We need the panel that closes the charging port at the back of a children's desk robot. It sits in a recess 30.1 × 8.7 mm with fully round ends. Behind the recess is an open window 26.6 mm wide, so only the two ends give support. The body is round: from the seat outward, the recess is 4.4 mm deep in the middle but only 1.8 mm at the lower corners of its ends, and the panel must not stand out. The control board's edge, 1.6 mm thick, lies 0.6 mm behind the panel, its top 1.4 mm below the recess's centre.

Seen from behind the robot, measured from the recess's centre: a Micro-USB socket 6.2 mm to the right, a microSD card (11 × 1 mm) 5.4 mm to the left and 0.3 mm low, and a charge lamp 12 mm to the right. The plug's grip, 10.6 × 8.5 mm, comes right up to the panel. Children will poke at it with the plug. Quantity: 100,000 a year.

The panel has to be thin, because it costs the plug some of its reach and the recess is only 1.8 mm deep at its lower corners. At 1.1 mm it stays 0.7 mm below the outside there. Its outline, 30 × 8.6 mm, leaves 0.05 mm all round, and it rests on 1.7 mm at each end.

A flat panel is too weak for a poke above the openings. Below them the control board's edge catches the panel after 0.6 mm; above them nothing does, and over the USB opening only a strip 2.6 × 1.1 mm is left. Taken alone and as narrow from end to end, with its ends held fast and 20 N in the middle, that strip sees 20 × 26.6 / 8 = 66.5 N mm on 2.6 × 1.1² / 6 = 0.524 mm³, or 127 MPa, where ABS takes some 40. So the back has a rib 0.8 mm thick at its foot, 4 mm deep and 25 mm long, centred 3.3 mm above the middle, where it clears the upper vent and the sockets. Strip and rib together have 4.1 mm³, so even with the ends free to tilt (133 N mm) the stress is 32 MPa.

It is an ABS injection moulding, cemented in. All openings run straight through, and the rib narrows toward its tip by 0.7° a side, so the mould needs no slides. On a panel this thin, the rib's foot may show outside as a faint sink line. The gate goes on the back, over the window, where its mark touches nothing.

The USB opening is a trapezium, 8.8 mm wide at the top and 3.4 mm high. The card's opening is 11.8 × 2.2 mm, which leaves 0.4 mm at each side of the card. The lamp shines through a 1.2 mm hole, and two more of that size are vents.

The model, in build123d:

```python
"""Port surround. Panel for a USB Micro-B plug and a microSD card; z points to the rear"""

from build123d import *

PORT_W = 30
PORT_H = 8.6
PORT_PANEL = 1.1
RIB_L, RIB_T, RIB_H, RIB_Y = 25, 0.8, 4, 3.3  # on the back; RIB_T is the thickness at its foot
DRAFT = 0.7  # degrees, on the rib
USB_X, CARD_X, LAMP_X = -6.2, 5.4, -12
CUT = Mode.SUBTRACT

with BuildPart() as surround:
    with BuildSketch():
        SlotOverall(PORT_W, PORT_H)
        with Locations((-USB_X, 0)):
            Trapezoid(8.8, 3.4, 80, rotation=180, mode=CUT)
        with Locations((-CARD_X, -0.3)):
            RectangleRounded(11.8, 2.2, 0.4, mode=CUT)
        with Locations((-LAMP_X, 0), (LAMP_X, 2.1), (LAMP_X, -2.4)):  # charge lamp, and two vents
            Circle(0.6, mode=CUT)
    extrude(amount=PORT_PANEL)
    with BuildSketch(Plane((0, RIB_Y, 0), (1, 0, 0), (0, 0, -1))):  # stiffens the strip above the openings against a poke
        Rectangle(RIB_L, RIB_T)
    extrude(amount=RIB_H, taper=DRAFT)

result = surround.part
```
